Holds a 15 kg battery down in its tray in a driverless vehicle, yet lets a fitter lift the battery out from above.

Measured from the middle of the battery's underside:

- The battery is 216 long (x), 280 wide (y) and 150 high.
- Two handle recesses in its top begin at x = ±57 and must stay free.
- The tray's rim lies 64 above the datum on both sides, outside y = ±141. M5 threads lie under it at x = ±40, y = ±160.
- The part leaves through an opening 344 wide. A cover closes that opening 160 above the datum.
- Three cables, up to 5 thick, run lengthwise above the rim at y = -147 to -152, between 96 and 125 above the datum.
- The tray itself stops the battery sideways and lengthwise. The part takes jolts of 1 g upward, 150 N.
- Dry indoor use, 150 a year.

I fold a hat from 2 mm DC01 sheet: two feet, two walls and a top, with four bends. A webbing belt would be cheaper, but it stretches and needs a buckle in a space only 10 mm high.

The top lies on the battery, and the walls stand 1 mm off its sides. The strap is 110 mm wide, so its edges at ±55 stop 2 mm short of the handle recesses. The battery can be gripped as soon as the strap is off. The feet end at ±170, just inside the opening. With the three cables at y = -147 to -152, though, the strap does not lift straight out: its foot on the -y side reaches from 143 to 170 and catches under all three. I therefore ask the cables' designer to lay them at y = -180 from x = -60 to 60, tied to the frame there. The thickest then runs 180 - 2.5 - 170 = 7.5 mm outside the foot, and the strap comes out past it. It needs that route: no cable may cross above a foot.

If 150 N spreads evenly over the 282 mm top, the bending stress is 150 × 282 / 8 / 73 = 72 MPa. Four 5.5 mm holes take the M5 screws from above. The sheet is powder coated.

CAD program (FreeCAD, mm):

```python
"""Battery strap. The middle of the battery's underside lies at (261, 0, 35); z points up."""

import math

import FreeCAD as App
import Part
from FreeCAD import Vector

BOTH = (1, -1)
CLEAR = {3: 3.4, 4: 4.5, 5: 5.5, 6: 6.6, 8: 9}  # ISO 273 clearance holes
SHEET = 2
STOUT = 3
TRAY_Z = 96
BATTERY_X = 261
BATTERY_Z = 35
BATTERY_W = 280
BATTERY_H = 150
CRADLE_Y = 170


def grid(dx, dy, x=0, y=0):
    return [(x + i * dx / 2, y + j * dy / 2) for i in BOTH for j in BOTH]


def on_face(z, points):
    return [Vector(x, y, z) for x, y in points]


BATTERY_SCREWS = on_face(TRAY_Z + STOUT + SHEET, grid(80, 2 * CRADLE_Y - 20, BATTERY_X))


def outline(x, *corners):
    """A closed outline across x through square corners (y, z) or (y, z, radius)."""
    points = [Vector(x, c[0], c[1]) for c in corners]
    edges = []
    last = points[-1]  # the last corner is sharp
    for i, c in enumerate(corners):
        p = points[i]
        if len(c) > 2:
            r = c[2]
            a = (points[i - 1] - p).normalize()
            b = (points[(i + 1) % len(points)] - p).normalize()
            start, end = p + a * r, p + b * r
            middle = p + (a + b) * (r * (1 - math.sqrt(0.5)))
            edges.append(Part.LineSegment(last, start).toShape())
            edges.append(Part.Arc(start, middle, end).toShape())
            last = end
        else:
            edges.append(Part.LineSegment(last, p).toShape())
            last = p
    return Part.Face(Part.Wire(edges))


def holes(shape, places, d, depth):
    return shape.cut([Part.makeCylinder(d / 2, depth, p - Vector(0, 0, depth)) for p in places])


wall, top, brim = BATTERY_W / 2 + 1, BATTERY_Z + BATTERY_H, TRAY_Z + STOUT
inner, outer = SHEET, 2 * SHEET  # bend radii
section = outline(
    BATTERY_X - 55,
    # the face towards the battery
    (-CRADLE_Y, brim),
    (-wall, brim, outer),
    (-wall, top, inner),
    (wall, top, inner),
    (wall, brim, outer),
    (CRADLE_Y, brim),
    # the face away from it
    (CRADLE_Y, brim + SHEET),
    (wall + SHEET, brim + SHEET, inner),
    (wall + SHEET, top + SHEET, outer),
    (-wall - SHEET, top + SHEET, outer),
    (-wall - SHEET, brim + SHEET, inner),
    (-CRADLE_Y, brim + SHEET),
)
strap = section.extrude(Vector(2 * 55, 0, 0))
strap = holes(strap, BATTERY_SCREWS, CLEAR[5], 3)

result = strap
Part.show(result)
```
